Each drive wheel of a small household robot has a flat gearbox, and this is the double gear in the middle of its train. Heights are along its fixed steel pin, 2 mm in diameter.
- Driven by an 11-tooth pinion, module 0.8, profile shift +0.35, on a shaft 17.6 mm away. That pinion's teeth reach from 2.3 to 5.9 mm.
- Drives a 30-tooth wheel, module 0.8, shift −0.35, on a shaft 16.4 mm away. That wheel fills 0.5 to 2.8 mm.
- Steps the speed down 3:1 from its driver.
- The case leaves room from −0.2 to 6.2 mm.
- Torque on this shaft: 0.043 N m in normal driving, 0.12 N m with the motor at its current limit. Speed up to 860 rpm, both ways.
- Packed in PAO grease, quiet enough for a living room.
- 1,000,000 a year.

The distances and the 3:1 step set the teeth: 33 on the wheel and 11 on the pinion, both of module 0.8. Wheel and pinion are one acetal moulding, parted where they meet, so each half of the mould forms one set of teeth. The pin gate sits on the pinion's end.

Eleven teeth would be undercut at standard proportions; it takes a shift of (17 − 11)/17 = 0.35 to avoid that. The pinion has +0.35 and the wheel −0.35, which keeps the centre distances standard.

The pinion is 3.6 mm long and meets its partner over 2.3 mm. At the current limit its teeth carry 0.12/0.0044 = 27 N, about 49 MPa at a form factor of 0.3, where acetal yields above 60. Normal driving gives about 18 MPa. The wheel is 2.3 mm wide and stays 0.8 mm clear of the gear beside it. The bore has 0.2 mm of play on the pin for grease.

The model, in CadQuery:

```python
"""Second gear. The pinion's end, at height 0 in the brief, lies at z = 7.4 here; +z is up the pin in both."""

import math
import cadquery as cq


def polar(r, bearing):
    """A point at a distance and a bearing, in degrees clockwise from +y."""
    return r * math.sin(math.radians(bearing)), r * math.cos(math.radians(bearing))


GEAR_PIN = 2
GEAR_BORE = GEAR_PIN + 0.2
SHIFT = 0.35  # profile shift of small pinions
BACKLASH = 0.14
GEAR_RELIEF = 0.5  # taken off a wheel's face, on top of the gap between the layers
WHEEL_STAGES = [(0.5, 10, 37), (0.8, 11, 33), (0.8, 11, 30), (1, 11, 23)]  # module, pinion, wheel
ARM_X = 127.5
ARM_PLANES = [(129.8, 134.6), (134.9, 137.7), (138, 140.8)]  # the three layers of gears


def teeth(z, module, count, shift=0):
    """The outline, at height z, of a spur gear of 20 degrees pressure angle, with a tooth on +x."""
    pitch, pressure = module * count / 2, math.radians(20)
    base, root, tip = pitch * math.cos(pressure), pitch + module * (shift - 1.25), pitch + module * (shift + 1)
    involute = lambda a: math.tan(a) - a
    thick = module * (math.pi / 2 + 2 * shift * math.tan(pressure)) - BACKLASH / 2
    half = lambda r: math.degrees(thick / (2 * pitch) + involute(pressure) - involute(math.acos(min(base / r, 1))))
    middle = 0.55 * base + 0.45 * tip
    outline = cq.Workplane("XY", origin=(0, 0, z))
    for k in range(count):
        at = lambda r, side: polar(r, 90 + k * 360 / count + side * half(r))
        outline = outline.lineTo(*at(root, -1)) if k else outline.moveTo(*at(root, -1))
        outline = (
            outline.lineTo(*at(base, -1))
            .threePointArc(at(middle, -1), at(tip, -1))
            .lineTo(*at(tip, 1))
            .threePointArc(at(middle, 1), at(base, 1))
            .lineTo(*at(root, 1))
        )
    return outline.close()


k = 1

(m0, _, wheel), (m1, pinion, _) = WHEEL_STAGES[k : k + 2]

# the wheel runs in the top layer, the pinion in the one below it
bottom = ARM_PLANES[1][0] - ARM_X
meet = ARM_PLANES[2][0] - ARM_X + GEAR_RELIEF
top = ARM_PLANES[2][1] - ARM_X

bore = cq.Workplane("XY", origin=(0, 0, bottom)).circle(GEAR_BORE / 2).extrude(top - bottom)

result = (
    teeth(meet, m0, wheel, -SHIFT)
    .extrude(top - meet)
    .union(teeth(bottom, m1, pinion, SHIFT).extrude(meet - bottom))
    .cut(bore)
)
```
